A hydraulic pump's pressure cutoff is set by a screw that compresses a spring, and this part passes the screw's push to the spring while keeping the oil round the spring from leaking out along the screw's thread. It slides in a 17.5 mm bore whose spring end opens to 18.7 mm through a 20 degree cone; measured from the bore's closed end, where a flat-ended M8 screw with a 6.4 mm tip comes through, the face under the spring must be adjustable from 8.5 to 14.2 mm. The spring is 17 mm outside and 10.2 mm inside and pushes with up to 790 N (280 bar on a 6 mm spool), the mineral oil stands at up to 2 bar absolute, and 1,000 parts are needed a year.

The part has to slide, seal and carry 790 N, all on one axis, so I turn it from free-cutting steel bar. Over the screw's 6.4 mm tip the load is 790 / 32 = 25 MPa, which this steel takes without hardening.

The body is 17.45 mm across, 0.05 mm under its bore. It is 8 mm long, so 0.5 mm is still free behind it when the screw is right out.

A 14 x 2 mm O-ring does the sealing. Its groove is 2.8 mm wide with a 14.4 mm floor, which leaves 1.55 mm for the 2 mm cord and squeezes it by 0.45 mm. The ring stands about 18.4 mm across in its groove, so it enters the 18.7 mm cone without being cut.

The groove starts 3.2 mm behind the spring face. If the whole spring load sheared that land, the stress would be 790 / (π x 14.4 x 3.2) = 5.5 MPa. A 9 mm nose, 6 mm long, stands inside the spring.

CAD program (build123d, mm):

```python
"""Large plunger. It carries the spring on z = 0 and seals the adjusting screw."""

from collections import namedtuple
from build123d import *

Z = Vector(0, 0, 1)
EDGE = 0.5
GLAND_W = 2.8
GLAND_H = 1.55
M24F = (24, 1.5)
PLUG_Y = 28
TAIL_Y = PLUG_Y - 8
SEAT_T = 3
SPOOL_L = 57
SPRING_Y = TAIL_Y - SPOOL_L - SEAT_T
Cap = namedtuple("Cap", "thread hexagon flange length bore depth nose")
CUTOFF_CAP = Cap(M24F, 24, 28, 26, 17.5, 16, True)
PLUNGER_L, PLUNGER_NOSE, PLUNGER_Y, PLUNGER_PLAY, PLUNGER_RING = 8, 6, -76, 0.05, 4.6
STOP_BORE = 12
Spring = namedtuple("Spring", "wire outer active_coils free_length fitted_length")
CUTOFF_SPRING = Spring(3.4, 17, 5.5, 40.6, SPRING_Y - PLUNGER_Y)  # 207 bar


def rod(d, z0, z1, mode=Mode.ADD):
    with Locations((0, 0, (z0 + z1) / 2)):
        Cylinder(d / 2, abs(z1 - z0), mode=mode)


def spun(*corners):
    """The solid that a closed line of (diameter, z) sweeps about z."""
    return Solid.revolve(Face(Wire.make_polygon([(d / 2, 0, z) for d, z in corners])), 360, Axis.Z)


def rims(part, *circles):
    """The round edges of a part at these (diameter, z)."""
    return [e for e in part.edges().filter_by(GeomType.CIRCLE)
            if any(abs(2 * e.radius - d) < 0.01 and (e.arc_center - Z * z).length < 0.01 for d, z in circles)]


def stem_d(spring):
    return int(spring.outer - 2 * spring.wire - 0.5)


def make_ring(inner, outer, height):
    return spun((inner, 0), (outer, 0), (outer, height), (inner, height))


cap = CUTOFF_CAP
spring = CUTOFF_SPRING
flange = 0

d = cap.bore - PLUNGER_PLAY
with BuildPart() as plunger:
    rod(d, 0, flange + PLUNGER_L)
    rod(stem_d(spring), -PLUNGER_NOSE, 0)
    if flange:
        rod(STOP_BORE - 0.2, 0, flange)
    chamfer(rims(plunger, (stem_d(spring), -PLUNGER_NOSE), (d, flange + PLUNGER_L)), EDGE)
    add(Pos(0, 0, flange + PLUNGER_RING - GLAND_W / 2) * make_ring(cap.bore - 2 * GLAND_H, cap.bore, GLAND_W), mode=Mode.SUBTRACT)

result = plunger.part
```
